- Three of these carry a grinder's column on its base and set its tilt; a stud through each then locks it.
- Heights count from the base's deck.
- Column foot: tapped M42 x 2 right through, from about 5 to 80 mm. A 34 mm high locknut sits on top of it.
- Stud: M24, class 8.8, fixed in the base, ending at 217 mm. It carries a spherical washer set, 25 mm bore and 15 high, and a nut 21.5 high.
- Clamping force up to 158 kN (353 mm² at 70% of 640 MPa). The column and what it carries weigh about 1,050 kg.
- Supports stand 427 mm apart one way and 444 the other. Tilt must be adjustable in small steps with a spanner from above.
- The sleeve enters the foot from below, the locknut from above.
- 180 a year.

The sleeve is a hollow screw. It stands on the deck and carries the foot on its thread, while the stud inside squeezes only the sleeve. Tightening the stud therefore doesn't bend the foot.

It is turned from C45 and bored 25 mm to pass the stud. One flat of the hexagon is a sixth of a 2 mm pitch, 0.33 mm, or about 0.8 mm per metre of tilt.

The thread is 150 mm long and the 36 mm hexagon above it 25 mm, well clear of the locknut. At 175 mm in all, washers and nut end at 211.5 mm, with 5.5 mm of stud showing.

The hexagon's chamfered end is the weakest section: 613 mm² under 158 kN gives 258 MPa, which C45 bears.

Its corners measure 41.6 mm, more than the core of an M42 x 2 nut. The thread must therefore be cut along the whole bar before the flats are milled, or neither foot nor nut will pass. Both start on the hexagon's end. Left sharp, its corners would stand 0.9 mm outside the nut's core of 39.8 mm, with no lead into the thread. So that end has the same chamfer as the lower one, 1.5 mm at 45°, down to 39 mm across the corners, just under the core.

The part in build123d (millimetres):

```python
"""Support sleeve."""

from math import cos, pi, radians, sin
from build123d import *

LEAD_IN = 0.5
UP = (0, 0, 1)
RIGHT = (1, 0, 0)
BACK = (0, 1, 0)
CUT = Mode.SUBTRACT


def polar(r, angle, about=(0, 0)):
    return about[0] + r * cos(radians(angle)), about[1] + r * sin(radians(angle))


def ring_of(d, n, start=0, about=(0, 0)):
    return [polar(d / 2, start + 360 * k / n, about) for k in range(n)]


def at(x, y, z, way=UP, spin=0):
    """A place whose z points along way; its x is the part's x, or y where way lies along x."""
    return Plane((x, y, z), x_dir=BACK if way[0] else RIGHT, z_dir=way).location * Rot(0, 0, spin)


def outline(points):
    """A face through (u, v) or (u, v, corner radius)."""
    with BuildSketch() as sketch:
        with BuildLine():
            Polyline(*[p[:2] for p in points], close=True)
        make_face()
        for u, v, r in (p for p in points if len(p) == 3 and p[2]):
            fillet(sketch.vertices().sort_by_distance((u, v, 0))[0], r)
    return sketch.sketch


def prism(axis, start, end, shape, mode=Mode.ADD, draft=0):
    """Extrudes an outline along an axis: it is drawn in y, z for x; in x, z for y; in x, y for z. With draft it narrows toward the end."""
    plane, way = {"x": (Plane.YZ.offset(start), RIGHT), "y": (Plane.XZ.offset(-start), BACK), "z": (Plane.XY.offset(start), UP)}[axis]
    sketch = plane * (outline(shape) if isinstance(shape, list) else shape)
    if draft and sketch.face().normal_at().dot(Vector(way)) * (end - start) < 0:
        sketch = -sketch.face()
    extrude(sketch, end - start, dir=way, taper=draft, mode=mode)


def boss(axis, start, end, d, *places, mode=Mode.ADD):
    """Cylinders along an axis, at places given as for prism."""
    mid = (start + end) / 2
    with Locations([{"x": at(mid, u, v, RIGHT), "y": at(u, mid, v, BACK), "z": at(u, v, mid)}[axis] for u, v in places or [(0, 0)]]):
        Cylinder(d / 2, abs(end - start), mode=mode)


def bore(axis, start, end, d, *places):
    boss(axis, start, end, d, *places, mode=CUT)


def turned(profile, mode=Mode.ADD):
    """Revolves (r, z) about z."""
    revolve(Plane.XZ * outline(profile), Axis.Z, mode=mode)


def led_bore(d, z0, z1, ends=(1, 1)):
    """A bore about z, with a lead-in at the ends that are open."""
    r, (low, high) = d / 2, (LEAD_IN * end for end in ends)
    turned(list(dict.fromkeys([(0, z0), (r + low, z0), (r, z0 + low), (r, z1 - high), (r + high, z1), (0, z1)])), CUT)


def stepped(start, *steps, hole=0, edge=LEAD_IN, ends=(1, 1)):
    """A shaft along z from start; each step is (diameter, the z where it ends). Its free ends are chamfered."""
    points, z = [], start
    for d, end in steps:
        points, z = points + [(d / 2, z), (d / 2, end)], end
    (r0, _), (r1, _), (low, high) = points[0], points[-1], (edge * end for end in ends)
    turned(list(dict.fromkeys([(0, start), (r0 - low, start), (r0, start + low), *points[1:-1], (r1, z - high), (r1 - high, z), (0, z)])))
    if hole:
        led_bore(hole, start, z)


def hexagon(flats, z0, z1, mode=Mode.ADD):
    prism("z", z0, z1, ring_of(flats / cos(pi / 6), 6), mode)


with BuildPart() as sleeve:  # M42 x 2; turning it tilts the column
    stepped(0, (42, 150), edge=1.5, ends=(1, 0))
    hexagon(36, 150, 175)
    turned([(19.5, 175), (21, 175), (21, 173.5)], CUT)  # foot and locknut start on this end
    bore("z", 0, 175, 25)

result = sleeve.part
```
